- Joins the end of a cross beam to the tube that carries two of a drone's rotors, at a right angle.
- Datum: the point where the two centrelines meet.
- Carrying tube: 16 mm outside, running through. It has a 2.55 mm hole in its top at the datum, which must fix both its position and its rotation.
- Beam: rectangular tube, 12 x 20 mm outside and 10.4 x 18.4 mm inside, long side upright. Its end face is 13 mm from the datum.
- A sleeve on the carrying tube ends 7.5 mm to one side of the datum. Covers leave 12 mm above and below.
- Load: 140 N up or 104 N down, with one rotor at its full 36 N and the other idle. Drifting landings also twist the tube.
- No adjustment by eye at assembly. Outdoor use, 480 a year.

The joint has to grip a round tube, stop on a rectangular one and need no setting. I mill it in one piece from 6061-T6.

A collar 14 mm wide, bored to 16.1 mm, closes on the tube through a 1 mm slit. An M3 screw through a lug draws it shut, with clearance above the slit and thread below. Friction holds the tube against everyday twist. An M4 dog-point screw drops into the tube's hole, so position and rotation come from the drilling. The collar sits 0.5 mm high, which gives that screw 2.95 mm of wall to thread into, against 1.95 mm at the bottom.

On the other side a 10.2 x 18.2 mm plug goes 18 mm into the beam with 0.1 mm of glue all round. Its shoulder meets the beam's end and sets the depth. The plug is hollowed to 0.9 mm walls to save weight, and 2.45 mm of metal remains behind the tube's bore.

CAD program (CadQuery, mm):

```python
"""Tee. Its plug is glued into a spar's end up to the shoulder; it pinches the arm, and a key screw clocks it."""

import cadquery as cq

M3 = 3
M3_CLEAR = 3.4
M4 = 4
KEY_L = 5
DOG_L = 1.25
LEAD_IN = 0.4
GLUE_PLAY = 0.1
CLAMP_GAP = 1
PINCH_PLAY = 0.1
TUBE_D = 16
SPAR_W = 12
SPAR_H = 20
SPAR_WALL = 0.8
TEE_W, TEE_R, TEE_RISE, TEE_BACK, TEE_LUG, TEE_LUG_H, TEE_SCREW_Y, TEE_FILLET = 14, 10.5, 0.5, 13, 18, 10, 14, 3.2
TEE_PLUG_R, TEE_END, TEE_HOLLOW, TEE_FLOOR = 1, 31, (8.4, 16.4, 3.2), 10.5
TEE_PLUG = [side - 2 * (SPAR_WALL + GLUE_PLAY) for side in (SPAR_W, SPAR_H)]
KEY_TOP = TUBE_D / 2 + KEY_L - DOG_L


def drill(y, diameter, z0, z1):
    """An upright hole from z0 to z1, to be cut out of the part."""
    return cq.Workplane("XY", origin=(0, y, z0)).circle(diameter / 2).extrude(z1 - z0)


def tee_body(back):
    """The tee's ring, pinch lug, and the body out to y = -back."""
    ring = cq.Workplane("YZ", origin=(0, 0, TEE_RISE)).circle(TEE_R).extrude(TEE_W / 2, both=True)
    block = cq.Workplane("XY", origin=(0, -back, TEE_RISE)).box(TEE_W, back, 2 * TEE_R, centered=(True, False, True))
    lug = cq.Workplane("XY").box(TEE_W, TEE_LUG, TEE_LUG_H, centered=(True, False, True))
    body = ring.union(block).union(lug)
    body = body.edges("|X").filter(lambda e: 1 < e.Center().y < TEE_R).fillet(TEE_FILLET)
    return body.edges("|X and >Y").fillet(1)


def tee_bar(width, height, radius, start):
    """A rounded bar along the spar from y = -start, for the plug and its hollow."""
    return cq.Workplane("XZ", origin=(0, -start, 0)).rect(width, height).extrude(TEE_END).edges("|Y").fillet(radius)


plug = tee_bar(*TEE_PLUG, TEE_PLUG_R, 0).faces("<Y").edges().chamfer(LEAD_IN)
hollow = tee_bar(*TEE_HOLLOW, TEE_FLOOR)
bore_r = (TUBE_D + PINCH_PLAY) / 2

tee = (
    tee_body(TEE_BACK)
    .union(plug)
    .cut(hollow)
    .cut(cq.Workplane("YZ").circle(bore_r).extrude(TEE_W / 2, both=True))
)
tee = (
    tee.edges("%CIRCLE")
    .filter(lambda e: abs(e.radius() - bore_r) < 0.01)
    .chamfer(LEAD_IN)
    .cut(cq.Workplane("XY").box(TEE_W, TEE_LUG, CLAMP_GAP, centered=(True, False, True)))
    .cut(drill(TEE_SCREW_Y, M3_CLEAR, 0, TEE_LUG_H))
    .cut(drill(TEE_SCREW_Y, M3, -TEE_LUG_H, 0))
    .cut(drill(0, M4, 0, KEY_TOP))
)

result = tee
```
